Six stacks of loose carbon strips stand side by side up the back of an exosuit. Their top ends need a two-part cap, and this is the part on the wearer's side.

Datum: the strips' top ends at y 0, their common front face at z 0, z rearward, mm. The stacks are 11.1 wide, at x ±8, ±24 and ±40, made of 1.8 layers. When the wearer bends, the layers slip past each other, so only the front layer of each stack may be held. The second draws down by 2.2, the eighth by 15.4. In a backward bend they rise by up to 2.9.

The rear part meets this one at z 3.6. Seven M2.5 screws join them at x 0, ±16, ±32, ±48, y −4.5, with their heads on this side. The cap carries no load beyond keeping the stacks together. It sits near the neck. 50 a year.

Only the front layers may be held, so this half is glued to them with epoxy, over 18.5 mm of each strip. The screws then draw the other half onto this one and squeeze no strip.

PA12, sintered from powder, suits 50 a year and makes the six troughs without tooling. Each trough is 11.9 mm wide, which leaves 0.4 mm on either side of a strip, and runs 3 mm past the strips' ends for the backward bend. Its sides flare over the last 2 mm at the mouth, to lead a slipping layer back in. The walls between troughs are 4.1 mm thick, too thin for a 3.1 mm screw hole, so a cross slot opens them along the line of screws. The screw heads sink 2.5 mm into the 4.5 mm front wall. The outer edges are rounded at 2 mm because the neck is close.

The model, in CadQuery:

```python
"""Back cap front."""

import cadquery as cq

CLEAR = {2: 2.4, 2.5: 3.1, 3: 3.4, 4: 4.5, 5: 5.5}
STRIP_T = 1.8
STRIP_W = 11.1
MOST_LAYERS = 8
FULL_STACK = MOST_LAYERS * STRIP_T
BACK_PITCH = 16
BACK_STACKS = [(k - 2.5) * BACK_PITCH for k in range(6)]
BACK_GAPS = [(k - 3) * BACK_PITCH for k in range(7)]
CAP_FRONT, CAP_SPLIT, CAP_PLAY, CAP_R = 4.5, 2 * STRIP_T, 0.4, 2
MOUTH_FLARE, MOUTH_L = 1.2, 2  # behind and beside a sliding stack the mouth flares, and leads a layer back in
CAP_BORE, CAP_BORE_D = 5.3, 2.5
CAP_WIDTH, SKIRT, ROOM, END = 107, 18.5, 3, 1.5
POCKET = FULL_STACK + CAP_PLAY
SCREW_Y = -4.5

top, width = ROOM + END, STRIP_W + 2 * CAP_PLAY

half = (
    cq.Workplane("XY", origin=(0, (top - SKIRT) / 2, -CAP_FRONT))
    .rect(CAP_WIDTH, top + SKIRT)
    .extrude(CAP_FRONT + CAP_SPLIT)
    .edges("|Z or <Z")
    .fillet(CAP_R)
)

pockets = (
    cq.Workplane("XY")
    .pushPoints([(x, ROOM - SKIRT) for x in BACK_STACKS])
    .rect(width, 2 * SKIRT)
    .extrude(POCKET)
)
half = half.cut(pockets)

for x in BACK_STACKS:
    mouth = (
        cq.Workplane("XZ", origin=(x, -SKIRT, 0))
        .moveTo(0, (POCKET + MOUTH_FLARE) / 2)
        .rect(width + 2 * MOUTH_FLARE, POCKET + MOUTH_FLARE)
        .workplane(offset=-MOUTH_L)
        .moveTo(0, POCKET / 2)
        .rect(width, POCKET)
        .loft()
    )
    half = half.cut(mouth)

# the screws pass through a gap in the walls between the pockets
screw_gap = (
    cq.Workplane("XY", origin=(0, SCREW_Y, 0))
    .rect(2 * BACK_GAPS[-1] + CLEAR[2.5], CLEAR[2.5])
    .extrude(POCKET)
)
half = half.cut(screw_gap)

half = (
    half.faces("<Z")
    .workplane(origin=(0, SCREW_Y, -CAP_FRONT))
    .pushPoints([(x, 0) for x in BACK_GAPS])
    .cboreHole(CLEAR[2.5], CAP_BORE, CAP_BORE_D)
)

result = half
```
